- Joins a presenter's shelf to a horizontal arm, and lets the fitter bring the pick-up point under a screwdriver's path.
- Datum: x = 0 at the arm's right face, y = 0 on the bit's path, z = 0 at the shelf's underside.
- The arm is a 20 mm square aluminium bar, from z = 0 to -20, and runs past in y on both sides. It can be drilled through.
- The shelf reaches from x = -77 to 148 and y = ±75. It has M6 threads at x = 30 and 80, y = ±25.
- The bit can be programmed along x but never moves along y. The adjustment needed is 4 mm each way.
- Shelf and presenter weigh about 4 kg, centred near x = 37. A hand may press the far end with 100 N.
- The deck lies 57 mm below the shelf. Build rate 200 a year.

Only the y direction needs adjusting, because the machine can learn x. Four slots 6.6 mm wide therefore run along y and give the shelf 4 mm each way; the shelf's own threads stay round.

The hand decides the joint to the arm: 100 x 148 + 40 x 37 = 16,300 N mm. The bearer's edge butts against the bar and is held by two M6 screws 90 mm apart. With 7 mm from their line to the lower edge, each carries 16,300 / 7 / 2 = 1.2 kN, well within an M6. This needs an edge 14 mm thick, which leaves 4 mm of metal on each side of the threads. They are 13.5 mm deep.

The block measures 95 by 120 mm, enough to surround the slots. Bending in it is only about 4 MPa. It is milled from 6061-T6 plate in two set-ups, with the edge threads cut in a jig.

The model, in CadQuery:

```python
"""Shelf bearer. Here the arm's right face is at x = -38 and the shelf's underside at z = -8; y is as in the brief."""

import cadquery as cq

PITCH = {3: 0.5, 4: 0.7, 5: 0.8, 6: 1.0, 8: 1.25}  # ISO 261 coarse
CLEARANCE = {3: 3.4, 4: 4.5, 5: 5.5, 6: 6.6, 8: 9}  # ISO 273 medium
PLATE = 8
BASE_W = 620
WALL_X = BASE_W / 2
COLUMN_W = 30
BIT_Y = 430
PRESENTER_AT = (-302, BIT_Y, 240)
BAR = 20
BAR_X = -WALL_X - COLUMN_W - PRESENTER_AT[0]
BEARER, SHELF_ADJUST = (95, 120, 14), 8


def span(size, middle=0):
    return middle - size / 2, middle + size / 2


def blind_thread(body, plane, d, depth, points):
    """Tapped holes along the plane's normal, drilled three pitches deeper at the core size."""
    mouths = body.copyWorkplane(plane).pushPoints(points)
    body = mouths.circle(d / 2).cutBlind(depth)
    core = round(d - PITCH[d], 1)
    return body.copyWorkplane(plane).pushPoints(points).circle(core / 2).cutBlind(depth + 3 * PITCH[d])


SCREW_D, SCREW_LENGTH, SCREW_GRIP = 6, 25, BAR - 6.5

bearer = (
    cq.Workplane("XY", origin=(BAR_X, 0, -PLATE - BEARER[2]))
    .box(*BEARER, centered=(False, True, False))
    # set the pick-up point under the bit
    .center(55, 0)
    .rarray(50, 50, 2, 2)
    .slot2D(SHELF_ADJUST + CLEARANCE[6], CLEARANCE[6], 90)
    .cutBlind(BEARER[2])
)

# Threads for the screws: blind, two pitches past the tip
bearer = blind_thread(
    bearer,
    cq.Workplane("YZ", origin=(BAR_X, 0, -PLATE - BEARER[2] / 2)),
    SCREW_D,
    SCREW_LENGTH - SCREW_GRIP + 2 * PITCH[SCREW_D],
    [(y, 0) for y in span(90)],
)

result = bearer
```
